- Connects one end of an AA cell in a toy's battery bay to two soldered wires; 2 A at most. One serves a plus end, the other a minus end.
- Cells are 49.2 to 50.5 mm long, and the bay's end walls 54.0 mm apart. A like tongue presses on the cell's other end. At least 1 N must press on the shortest cell.
- Heights count from the cell's axis. Two grooves in the end wall, 0.6 mm wide at the mouth, have their floors at −3.35 and +16.95 mm. The part is slid in from the side and must stay.
- The bay's roof ends at 21.05 mm, with a slot from 0.4 mm outside the cell's axis to 7.2 mm inside it. A circuit board lies at 24.2 mm. The wires join between roof and board.
- A stop keeps a minus end 1.35 mm off the wall.
- From −2.15 to −0.15 mm the end wall has a relief 0.35 mm deep, for the tip of a spring.
- At the plus end, a cell put in backwards stops 2.9 mm off the wall and must not be touched.
- Must survive drops and years of cell changes. 100,000 a year.

A coil spring would need its own solder joint, so spring, frame and solder lug are stamped from one 0.4 mm strip. Stainless 301 keeps its spring; nickel plating lets it solder.

The frame is 7.6 mm wide and spans the grooves. Barbs at its upper and lower edges bite into their floors. A lug 3 mm wide passes through the roof and ends at 23.45 mm, under the board.

The tongue is cut from the frame's middle, 3 mm wide and 11.5 mm long to its crest. Clamped stiffly it gives 3 × 190,000 × 0.016 / 11.5³ = 6 N/mm. The frame gives too, so I expect 1 to 4 N over the range of cells, still to be tested. At 4 N the root sees 4 × 11.5 / 0.08 = 575 MPa, which hard 301 takes.

Free, the tongue rises 11.4° and reaches about 2.7 mm from the wall. A reversed cell stops at 2.9, so it should stay dead; that gap of 0.2 mm has to be tested. Beyond the crest the tip falls back at 35°, which lets a cell slide in.

CAD program (build123d, mm):

```python
"""End contact, drawn as a cell presses it: the tongue must be formed to 11.4°, not to the 7.2° drawn.

The cell's axis lies at x = -7.2, y = -7.65; y points up, and z from the strip's back toward the cell.
The bay holds one upper cell over two lower ones. This contact serves a lower one; "link" is another part, not built here.
"""

from math import cos, radians, sin
from build123d import *

END_PLAY = 0.1  # between the frame and each groove's floor, less half of PRESS
COVER_SEAM = -12
CELL_X = 7.2
LEDGE = 1  # depth of the contacts' grooves
TOP_STOP = (8.3, 10.4)  # lower and upper edge of the upper cell's stops
CONTACT_T = 0.4
CONTACT_W = 7.6
CONTACT_BEND_R = 1.6
CONTACT_CORNER = 0.3
CONTACT_TOP = TOP_STOP[0] + LEDGE
TONGUE_W = 3
TONGUE_GAP = 0.7
LOWER_ROOT, UPPER_ROOT = 4.7, -4.4  # a lower cell's tongue hangs down, the upper cell's stands up
LOWER_LEAF = (11.5, 7.2, 4.2)  # length, degrees of rise, and degrees further when free: its tip then still lies behind the stop for a minus end
UPPER_LEAF = (9, 9.3, 5.8)  # shorter, as its foot twists too; both should press with 1 to 4 N on cells from 49.2 to 50.5 long
TONGUES = {"link": [(CELL_X, LOWER_ROOT, -1, LOWER_LEAF), (0, UPPER_ROOT, 1, UPPER_LEAF)], "end": [(-CELL_X, LOWER_ROOT, -1, LOWER_LEAF)]}
TONGUE_TIP = 2.6
TONGUE_FALL = 35
BARB = (1.6, 0.4)  # length and bite into the groove's floor
LUG = (4.4, 7.4, 15.8)  # solder lug: its edges and its top
PRESS = 0.04


def panel(x0, x1, y0, y1):
    with BuildSketch() as outline:
        Polygon((x0, y0), (x1, y0), (x1, y1), (x0, y1), align=None)
    return outline.sketch


def tongue(x, root, way, sizes):
    """A leaf that rises from its root, crests on the cell, and falls again as a lead-in."""
    length, rise, fall, middle = sizes[0], radians(sizes[1]), radians(TONGUE_FALL), CONTACT_T / 2
    start, crest = root - way * TONGUE_GAP, (root + way * length * cos(rise), middle + length * sin(rise))
    with BuildLine(Plane.YZ.offset(x)) as path:
        FilletPolyline((start, middle), (root, middle), crest, (crest[0] + way * TONGUE_TIP * cos(fall), crest[1] - TONGUE_TIP * sin(fall)), radius=CONTACT_BEND_R + middle)
    with BuildPart() as leaf:
        with BuildSketch(Plane.XZ.offset(-start)):
            with Locations((x, middle)):
                Rectangle(TONGUE_W, CONTACT_T)
        sweep(path=path.wire())
    return leaf.part


def tongue_room(x, root, way, sizes):
    """Left, right, lower and upper edge of the gap round a tongue."""
    half = TONGUE_W / 2 + TONGUE_GAP
    return x - half, x + half, *sorted((root - way * TONGUE_GAP, root + way * (sizes[0] + TONGUE_TIP + TONGUE_GAP)))


def contact_outline(kind):
    """A contact's flat outline, less its tongues: a barbed frame for the lower cell, and a foot for the upper one or a solder lug."""
    lower = TONGUES[kind][0]
    x, out = lower[0], lower[0] / CELL_X
    low, high = COVER_SEAM + LEDGE + END_PLAY - PRESS / 2, CONTACT_TOP - END_PLAY + PRESS / 2
    with BuildSketch() as outline:
        add(panel(x - CONTACT_W / 2, x + CONTACT_W / 2, low, high))
        if kind == "link":
            add(panel(TONGUE_W / 2 + TONGUE_GAP, x, low, high))
            add(panel(-TONGUE_W / 2, x, low, UPPER_ROOT - TONGUE_GAP))
        else:
            add(panel(-LUG[1], -LUG[0], high - LEDGE, LUG[2]))
        add(panel(*tongue_room(*lower)), mode=Mode.SUBTRACT)
        fillet([corner for corner in outline.vertices() if abs(corner.X) > TONGUE_W / 2 + LEDGE], CONTACT_CORNER)
        for edge, way in ((low, -1), (high, 1)):
            heel = x + out * LEDGE
            corners = [(heel, edge), (heel + out * BARB[0], edge), (heel + out * CONTACT_CORNER, edge + way * BARB[1]), (heel, edge + way * BARB[1])]
            Polygon(*corners[::round(out * way)], align=None)
    return outline.sketch


kind = "end"

with BuildPart() as strip:
    extrude(contact_outline(kind), CONTACT_T)
    add([tongue(*place) for place in TONGUES[kind]])

result = strip.part
```
